A mounting foot on a yacht holds a swivel block in its jaw; your pin is the upright axis. It carries 4,700 N sideways, reversing for years, while the block swings up to 21° each way.

Depths run down from the foot's top face. The foot is cast aluminium. Its upper arm, 0 to 11 mm, has a 13 mm bore. The jaw is open from 11 to 49. Below it a 12 mm bore runs to a flat floor at 66, with a 6 mm hole on through the sole for driving the pin out. The block turns on two plastic bushes of 12 mm bore and 12 mm length, centred at about 17 and 43; each takes half the load.

Salt, damp and no maintenance. The pin must not work loose or stand proud. 2,000 a year.

Salt water and a reversing load point to 316 stainless, in cold-drawn bar that yields at 450 MPa. The pin is turned between collet and centre. The centre hole in its top is a 60° cone, 3 mm across, with a 1.25 mm pilot that clears the centre's tip. In a plain 90° cone, a 60° centre would bear only on its point.

The shank is 11.95 mm for the bushes. Each bush puts 2,350 N on it. With both arms bearing at their middles, the lower one takes 2,226 N, 14.5 mm from its bush: 2,226 × 14.5 / 168 = 192 MPa. Each bush sees 2,350 / (12 × 12) = 16 MPa.

The top 10.5 mm is thicker, 13.04 mm with a knurl, and presses into the 13 mm bore. The shank drops through that bore freely, so only the last stretch needs force, and the bushes are not scraped. The thick part ends 0.5 mm above the jaw, clear of the block.

At 66 mm long, the pin stops on the floor with its top flush. A 1 mm chamfer leads it in.

The part in build123d (millimetres):

```python
"""Swivel pin. Its top is at z = 0, flush with the foot's top face; FOOT_H and JAW_Z are heights above the foot's sole. The knurl is drawn plain."""

from build123d import *

FOOT_H = 103
JAW_Z = 54
JAW_H = 38
PIN_D, PIN_PLAY = 12, 0.05
SWIVEL_HEAD_D = 13
SWIVEL_PIN_L = 66


def half_section(*runs):
    """The sketch of a round piece, from corners (diameter, z) or (diameter, z, radius of the arc that ends there)."""
    corners = [corner for run in runs for corner in run]
    with BuildSketch(Plane.XZ, mode=Mode.PRIVATE) as section:
        with BuildLine():
            for a, b in zip(corners, corners[1:] + corners[:1]):
                if len(b) == 3:
                    RadiusArc((a[0] / 2, a[1]), (b[0] / 2, b[1]), -b[2])
                else:
                    Line((a[0] / 2, a[1]), (b[0] / 2, b[1]))
        make_face()
    return section.sketch


def chamfered(d, z0, z1, c0=0.5, c1=0.5):
    """Corners of a diameter from z0 up to z1 with both edges broken; negative chamfers for a bore."""
    return [(d - 2 * c0, z0), *[(d, z0 + abs(c0))] * bool(c0), *[(d, z1 - abs(c1))] * bool(c1), (d - 2 * c1, z1)]


SWIVEL_HEAD_L = FOOT_H - JAW_Z - JAW_H - 0.5
SWIVEL_PIN = [*chamfered(PIN_D - PIN_PLAY, -SWIVEL_PIN_L, -SWIVEL_HEAD_L, 1, 0), *chamfered(SWIVEL_HEAD_D + 0.04, -SWIVEL_HEAD_L, 0, 0.3, 0.4)]
CENTRE_HOLE = [(3, 0), (1.25, -1.516), (1.25, -3), (0, -3.36)]  # a 60 degree cone, and a pilot that clears the centre's tip

with BuildPart() as pin:
    revolve(half_section([(0, -SWIVEL_PIN_L)], SWIVEL_PIN, CENTRE_HOLE), Axis.Z)

result = pin.part
```
